A robot arm's foot is open underneath. This piece closes it and carries the backup battery and its small circuit board, so that both can be changed from below.

- The foot's recess is Ø96 and 3.5 mm deep, round a Ø68 opening. Four M3 threads lie on an 86 mm circle, the first on the x axis.
- The bench touches the foot's underside, so screw heads, 1.65 mm high, must stay inside the recess.
- Battery holder: on top, centred, two M3 threads at y = ±15.
- Circuit board: on two M2.5 clinch standoffs at x = 19, y = ±7.5, which need 4.2 mm holes.
- The load is the battery's weight and the pull of its leads.
- Indoors, dry.
- Yearly need: 800.

Everything here is flat, so it is one disc laser cut from 5052-H32 sheet, with no bends. At 800 a year that needs no tool. The alloy is soft enough for clinch standoffs to bite, and it needs no coating in a dry room.

The thickness follows from the recess. At 1.5 mm, 2 mm is left below the plate, and the 1.65 mm screw heads clear the bench by 0.35 mm. A 2 mm sheet would leave 1.5 mm, and the heads would touch.

The disc is Ø95, so it drops into the Ø96 recess with 0.5 mm all round. Six 3.4 mm holes take the M3 screws for the foot and the battery holder, and two 4.2 mm holes take the standoffs. Tumbling removes the laser's burr, since leads lie against the plate.

The part in build123d (millimetres):

```python
"""Floor plate."""

from build123d import *

CLEAR = {2.5: 2.9, 3: 3.4, 4: 4.5, 5: 5.5, 6: 6.6}
FLOOR_D = 95
FLOOR_THICK = 1.5
FLOOR_PCD = 86
CELL_BOARD_AT = 19
CELL_BOARD_SCREWS = 15
STANDOFF = (4.2, 5)
HOLDER_SCREWS = 30


def cell_board_screws(z=0):
    return [Pos(CELL_BOARD_AT, side * CELL_BOARD_SCREWS / 2, z) for side in (1, -1)]


with BuildPart() as plate:
    with BuildSketch():
        Circle(FLOOR_D / 2)
        with PolarLocations(FLOOR_PCD / 2, 4):
            Circle(CLEAR[3] / 2, mode=Mode.SUBTRACT)
        with GridLocations(0, HOLDER_SCREWS, 1, 2):
            Circle(CLEAR[3] / 2, mode=Mode.SUBTRACT)
        with Locations(*cell_board_screws()):
            Circle(STANDOFF[0] / 2, mode=Mode.SUBTRACT)
    extrude(amount=FLOOR_THICK)

result = plate.part
```
